Please design the rear member of the base frame under a wheeled machine that weighs 115 kg and stands 1,403 mm high. Heights are from the floor, widths from the machine's centre.

- The frame is 522 wide outside. Its side members, 25 x 25 outside, run forward from the rear corners at 90°.
- The stand rests on the frame at 120. The casters' mounting faces are at 95, and their axes lie 56 in from the frame's outer faces. Their wheels trail 28 behind these axes. Each caster is screwed to a plate, 80 x 80 x 6, that is welded into the frame's inner corner with its underside at 95.
- The customer's seismic brackets take two horizontal M10 bolts at the rear, 107.5 high and 120 to either side.

On an uneven floor two opposite casters carry everything: 115 x 9.81 / 2 = 564 N each, while the stand's walls press on the member's ends. Until it is bolted down, a sideways push of 142 N at the top tips the machine. Deionised water may drip on the frame. We need 150 a year.

The member has to fill the 25 mm between casters and stand, close two frame corners, hold the two rear caster plates and take the anchor bolts. I use 304 square tube, 25 x 3: it resists the dripping water, welds well and needs only a saw and a drill.

Both ends are mitred at 45°, so the length is 522 outside and 472 inside. The side members close the mitres, and no open tube end is left to collect water.

The two anchor holes are 240 apart at mid-height and go through both walls, so that each bolt is held at two places. At 11 mm they give an M10 bolt 0.5 mm all round to meet the brackets.

With its wheel swivelled inward, a caster's 564 N acts at most 56 + 28 = 84 mm from the end. At a bolt hole the section modulus is about 1,540 mm³, so the tube bends with 564 x 84 / 1,540 = 31 MPa. 304 yields at about 210.

The model, in CadQuery:

```python
"""Rear rail. x = 0 is the machine's centre, y runs forward from the rear face, and z = 0 is the underside, 95 above the floor."""

import cadquery as cq

SIDES = (-1, 1)

STAND_HALF = 261
RAIL = 25
RAIL_WALL = 3
RAIL_CORNER = 4
ANCHORS, ANCHOR_HOLE = [(s * 120, RAIL / 2) for s in SIDES], 11  # M10 bolts tie the rear rail to the facility's seismic brackets


def mitred_rail(length):
    """Square tube along x, its outer face at y = 0."""
    bore = (
        cq.Workplane("XY")
        .box(length, RAIL - 2 * RAIL_WALL, RAIL - 2 * RAIL_WALL, centered=(True, False, False))
        .edges("|X")
        .fillet(RAIL_CORNER - RAIL_WALL)
        .translate((0, RAIL_WALL, RAIL_WALL))
    )
    mitre = (
        cq.Workplane("XY")
        .polyline([
            (length / 2, 0),
            (length / 2 - RAIL, RAIL),
            (-length / 2 + RAIL, RAIL),
            (-length / 2, 0),
        ])
        .close()
        .extrude(RAIL)
    )
    return (
        cq.Workplane("XY")
        .box(length, RAIL, RAIL, centered=(True, False, False))
        .edges("|X")
        .fillet(RAIL_CORNER)
        .cut(bore)
        .intersect(mitre)
    )


anchor_holes = cq.Workplane("XZ").pushPoints(ANCHORS).circle(ANCHOR_HOLE / 2).extrude(-RAIL)

result = mitred_rail(2 * STAND_HALF).cut(anchor_holes)
```
